A ball bearing in a motor's end shield has to be held in its seat from behind, against 69 N along the shaft and knocks when a pulley is fitted. Take the rear face of its outer ring as datum: the ring is 47 mm across and stands 0.08 to 0.2 mm proud of the shield. Four M3 screws come through the shield from the front, at 28.5 mm radius on the diagonals, with their tips 3 mm behind the datum. A 26 mm shaft collar turns in the middle, the housing's bore is 70 mm, and the live winding starts 6 mm behind the datum and needs 3 mm of air. The motor is built 3,000 times a year.

Nuts behind the plate would stand too near the winding, so the plate itself is the nut: four tapped M3 holes for screws from the front.

The winding leaves exactly 3 mm for thickness. In DC01 steel that is six turns of M3 thread, and aluminium of the same thickness would strip sooner. The flat ring is laser-cut, then drilled and tapped in a jig, and zinc plated.

A 40 mm bore clears the turning collar by 7 mm and laps over the bearing by 3.5 mm a side. The outside is 65 mm, which leaves 2.5 mm of metal beyond the threads and 2.5 mm to the housing. Because the ring stands proud, the plate presses on it before it can reach the shield. The screws pull 5 mm outside the ring, so they bend the plate: at 0.08 mm proud its rim touches the shield at roughly 2 kN over the four screws, less than they give at normal tightening. The ring is by then clamped with that same 2 kN, far above the 69 N.

The model, in FreeCAD:

```python
"""Bearing keeper."""

import math
import FreeCAD as App
import Part
from FreeCAD import Vector

KEEPER_T = 3
KEEPER_D = 65
KEEPER_BORE = 40
KEEPER_R = 28.5


def polar(r, angle):
    return r * math.cos(math.radians(angle)), r * math.sin(math.radians(angle))


DIAGONALS = (45, 135, 225, 315)
KEEPER_HOLES = [polar(KEEPER_R, a) for a in DIAGONALS]

keeper = Part.makeCylinder(KEEPER_D / 2, KEEPER_T)
keeper = keeper.cut(Part.makeCylinder(KEEPER_BORE / 2, KEEPER_T + 2, Vector(0, 0, -1)))
for x, y in KEEPER_HOLES:
    keeper = keeper.cut(Part.makeCylinder(3 / 2, KEEPER_T + 2, Vector(x, y, -1)))

result = keeper
Part.show(result)
```
